When the acetal bonnet of our air regulator is screwed down, its turning end must not drag the rubber diaphragm round. A ring between them prevents this.

Take the housing's ledge, on which the diaphragm lies, as datum. The housing's bore is 33.5 mm. The bonnet's end face, 28.4 to 33 mm in diameter, stops 2.6 mm above the ledge. The diaphragm has a rim bead of 30 to 32.6 mm diameter and 2 mm free height, to be squeezed to 1.6 mm. Inside the bead its skin is 1 mm thick, and from 28 mm diameter inward it must be free to roll.

In service, air pressure pulls the skin inward with up to 1.7 N per mm of circumference, and the bead must stay in place. The ring is greased once and sees damp, oily air at 0 to 50 °C. Plan for 50,000 a year.

Polyamide slides well on the acetal bonnet when greased, so the bonnet turns on the ring while the ring stays still on the rubber. It is injection moulded.

The heights fix the thickness: 2.6 mm less the 1.6 mm wanted for the bead leaves 1 mm. The outside is 33.2 mm, 0.15 mm clear of the bore all round while the ring is dry. The material is PA12. The commoner PA6 grows by 2 to 3% once damp has soaked through it: at 2.5% that is 0.4 mm on the 16.6 mm radius, so the ring would jam in the bore. PA12 grows by less than 0.5%, or 0.08 mm, and warming to 50 °C adds about 0.05 mm, so it stays clear.

At the inner edge a lip reaches 0.6 mm further down and meets the 1 mm skin. Without it there would be an open gap beside the bead, and the skin's pull could draw the bead into it. The lip is 0.9 mm wide, from 28 to 29.8 mm diameter, so it ends just inside the bead. Its lower inner corner is rounded by 0.4 mm because the rolling skin bends there.

One side has a flat 0.4 mm deep. The moulding gate sits on it, so what is left of the gate can't rub on the housing's bore.

CAD program (build123d, mm):

```python
"""Slip ring. Z = 0 is its face on the bead, 1.6 mm above the housing's ledge; the bonnet is above."""

from build123d import *

BONNET_THREAD = (35, 1.5)
CHAMBER_D = 28
SKIN = 1
BEAD_R = 15
BEAD_GLAND = 1.6
SLIP_T = 1
GATE_FLAT = 0.4


def profile(points, plane=Plane.XZ):
    """A closed outline; a third number rounds that corner."""
    with BuildSketch(plane) as sketch:
        Polygon(*[p[:2] for p in points], align=None)
        for x, y, radius in (p for p in points if len(p) == 3):
            fillet(sketch.vertices().sort_by_distance((x, y, 0))[0], radius)
    return sketch.sketch


def minor(thread):
    return thread[0] - thread[1]


FOLD_OUT = CHAMBER_D / 2

# The bonnet turns on it, and its lip shuts the diaphragm's bead in
# Of PA12, since PA6 would swell in damp air and jam in the body's bore
r, lip = minor(BONNET_THREAD) / 2 - 0.15, SKIN - BEAD_GLAND
with BuildPart() as ring:
    revolve(profile([(FOLD_OUT, SLIP_T), (FOLD_OUT, lip, 0.4), (BEAD_R - 0.1, lip), (BEAD_R - 0.1, 0), (r, 0), (r, SLIP_T)]))
    # A flat keeps the gate's vestige off the body's bore
    with Locations((r, 0)):
        Box(2 * GATE_FLAT, r, 2 * SLIP_T, mode=Mode.SUBTRACT)

result = ring.part
```
